At 2,800 rpm this shaft carries a motor's rotor, drives a gear wheel at one end and takes a holding brake of 0.5 N m at the other. Measured into the motor from the gearbox-side face of the first bearing, two ball bearings of 15 mm bore and 9 mm width start at 0 and 129.8 mm, the rotor core, 18 mm bore and 70 mm long, starts at 38.95 mm, and the brake's hub, 6 mm bore with a 2 mm key, lies from 146.4 to 154.4 mm. On the gearbox side a 60-tooth wheel of module 1, 20° and profile shift −0.35 lies from 13.3 to 19.8 mm, floats 0.25 mm either way and has its axis 35.5 mm off; a jam asks 0.45 N m of the shaft, the rotor has 0.35 mm of air round it, and 8,000 are made a year.

A centre distance of 35.5 mm and 60 teeth on the wheel leave 11 for the pinion. I cut it on the shaft itself: its tips measure 13.7 mm, so the 15 mm bearing still slides over them. Eleven teeth would be undercut, so they are shifted by +0.35, which matches the wheel. At 8.5 mm they cover its float.

Behind them a 9 mm neck lies below the 9.2 mm root, so the hob runs out freely. In a jam the tooth force is 87 N, and the neck sees 87 × 15 / 72 = 18 MPa.

The steel is 42CrMo4, turned and hobbed, with only the pinion induction-hardened. The bearing seats of 15.01 mm and the core's seat of 18.03 mm are ground on centres, to keep the rotor true.

The body is 17.6 mm thick, so the core slides over it to its own seat and a 19.4 mm collar. The 6 mm stub is keyed.

The model, in FreeCAD:

```python
"""Motor shaft. Every pressed seat has a lead-in and a shoulder.

z = 0 is the pinion's free end, 20.5 mm before the gearbox-side face of the first bearing; z runs into the motor.
The stations (Z_...) count from a point 67.5 mm before that end.
"""

import math
import FreeCAD as App
import Part
from FreeCAD import Vector

LEAD_IN = 0.5
MODULE, PRESSURE_ANGLE, BACKLASH, SHIFT = 1, 20, 0.06, 0.35
PINION_TEETH = 11
MOTOR_PAD_H = 14.5
SHELL_L = 121.5
FLANGE_T = 5
MOTOR_NECK_L = 12.5
LAND_H = 0.7
BEARING_BORE = 15
BEARING_W = 9
WAVE_H = 1.6
DRIVE_SEAT = 7.5
WEB_T = 3
CORE_L = 70
ROTOR_BORE = 18
PINION_L, RUNOUT_D, RUNOUT_L, SHAFT_BODY_D, STUB_D, STUB_L, CENTRE_D = 8.5, 9, 10.5, 17.6, 6, 17, 2.5
MOTOR_BEARING_SEAT_D, ROTOR_SEAT_D, COLLAR_D, COLLAR_L = BEARING_BORE + 0.01, ROTOR_BORE + 0.03, 19.4, 3
BRAKE_KEY = (2, 8, 1.2)  # DIN 6885
Z_HOUSING = 68.5
Z_MOTOR = Z_HOUSING + MOTOR_PAD_H
Z_DRIVE_SHIELD = Z_MOTOR + MOTOR_NECK_L + FLANGE_T
Z_SHELL = Z_DRIVE_SHIELD + LAND_H
Z_BRAKE_SHIELD = Z_SHELL + SHELL_L + LAND_H
Z_CORE = Z_SHELL + (SHELL_L - CORE_L) / 2
Z_SHAFT = Z_HOUSING - 1
Z_DRIVE_BEARING = Z_DRIVE_SHIELD - FLANGE_T - DRIVE_SEAT
Z_BRAKE_BEARING = Z_BRAKE_SHIELD + FLANGE_T - WAVE_H - BEARING_W
Z_BRAKE = Z_BRAKE_SHIELD + FLANGE_T + WEB_T
Z_STUB = Z_BRAKE_BEARING + BEARING_W
Z_KEY = Z_BRAKE + 7


def polar(r, degrees):
    return Vector(r * math.cos(math.radians(degrees)), r * math.sin(math.radians(degrees)), 0)


def slope(degrees):
    return math.tan(math.radians(degrees))


def section(*points):
    """A face through (radius, z) points, to be revolved about z."""
    corners = [Vector(r, 0, z) for r, z in points]
    return Part.Face(Part.makePolygon(corners + corners[:1]))


def feather_key(shaft_d, width, length, depth):
    """A round-ended key that lies in the +x side of a shaft."""
    x, r, h = shaft_d / 2 - depth, width / 2, (length - width) / 2
    outline = [
        Part.LineSegment(Vector(x, r, -h), Vector(x, r, h)),
        Part.Arc(Vector(x, r, h), Vector(x, 0, h + r), Vector(x, -r, h)),
        Part.LineSegment(Vector(x, -r, h), Vector(x, -r, -h)),
        Part.Arc(Vector(x, -r, -h), Vector(x, 0, -h - r), Vector(x, r, -h)),
    ]
    return Part.Face(Part.Wire([curve.toShape() for curve in outline])).extrude(Vector(width, 0, 0))


def tangent_arc(start, end, tangent):
    """An arc that leaves start along a unit tangent."""
    chord = end - start
    bisector = tangent + chord * (1 / chord.Length)
    return Part.Arc(start, start + bisector * (chord.Length / bisector.Length ** 2), end).toShape()


def teeth(count, shift=0, turn=0):
    """Involute spur teeth; the first points along x, turned by so many degrees."""
    pitch_r, alpha = MODULE * count / 2, math.radians(PRESSURE_ANGLE)
    base, tip, root = pitch_r * math.cos(alpha), pitch_r + MODULE * (1 + shift), pitch_r - MODULE * (1.25 - shift)
    thick = MODULE * (math.pi / 2 + 2 * shift * math.tan(alpha)) - BACKLASH

    def half(r):
        a = math.acos(min(base / r, 1))
        return math.degrees(thick / 2 / pitch_r + math.tan(alpha) - alpha - math.tan(a) + a)

    foot = root + 0.3 * MODULE
    middle = (max(base, foot) + tip) / 2
    blend = half(foot) + math.degrees(0.25 * MODULE / root)
    tooth = []
    for side in (1, -1):
        points = [polar(r, side * half(r)) for r in (tip, middle, foot)]
        flank = Part.Arc(*points).toShape()
        tooth += [flank, tangent_arc(points[2], polar(root, side * blend), flank.tangentAt(flank.LastParameter))]
    tooth.append(Part.Arc(polar(tip, half(tip)), polar(tip, 0), polar(tip, -half(tip))).toShape())
    tooth.append(Part.Arc(polar(root, 360 / count - blend), polar(root, 180 / count), polar(root, blend)).toShape())
    edges = [edge.rotated(Vector(0, 0, 0), Vector(0, 0, 1), turn + 360 * i / count) for i in range(count) for edge in tooth]
    return Part.Face(Part.Wire(Part.sortEdges(edges)[0]))


def shaft_steps():
    """Along the motor shaft: the ends of the hob's run-out, drive bearing's seat and rotor seat, the brake bearing's seat, and the stub's end."""
    return [PINION_L + RUNOUT_L] + [z - Z_SHAFT for z in (Z_DRIVE_BEARING + BEARING_W, Z_CORE, Z_CORE + CORE_L, Z_BRAKE_BEARING, Z_STUB, Z_STUB + STUB_L)]


neck_end, drive, core_start, core_end, brake, stub_start, end = shaft_steps()
runout, seat, body, collar, core, stub = [d / 2 for d in (RUNOUT_D, MOTOR_BEARING_SEAT_D, SHAFT_BODY_D, COLLAR_D, ROTOR_SEAT_D, STUB_D)]
pinion = teeth(PINION_TEETH, SHIFT, -90).extrude(Vector(0, 0, PINION_L))
profile = section((0, PINION_L), (runout, PINION_L), (runout, neck_end), (seat - LEAD_IN, neck_end), (seat, neck_end + 1), (seat, drive), (body, drive),
                  (body, core_start - COLLAR_L), (collar, core_start - COLLAR_L), (collar, core_start), (core, core_start), (core, core_end), (body, core_end + 2),
                  (body, brake), (seat, brake), (seat, stub_start - 1), (seat - LEAD_IN, stub_start), (stub, stub_start), (stub, end - LEAD_IN), (stub - LEAD_IN, end), (0, end))
shaft = pinion.fuse(profile.revolve(Vector(0, 0, 0), Vector(0, 0, 1), 360)).removeSplitter()
shaft = shaft.cut(feather_key(STUB_D, *BRAKE_KEY).translated(Vector(0, 0, Z_KEY - Z_SHAFT)))
for z, way in ((0, 1), (end, -1)):  # centres for grinding
    shaft = shaft.cut(Part.makeCone(CENTRE_D / 2, 0, CENTRE_D / 2 / slope(30), Vector(0, 0, z), Vector(0, 0, way)))

result = shaft
Part.show(result)
```
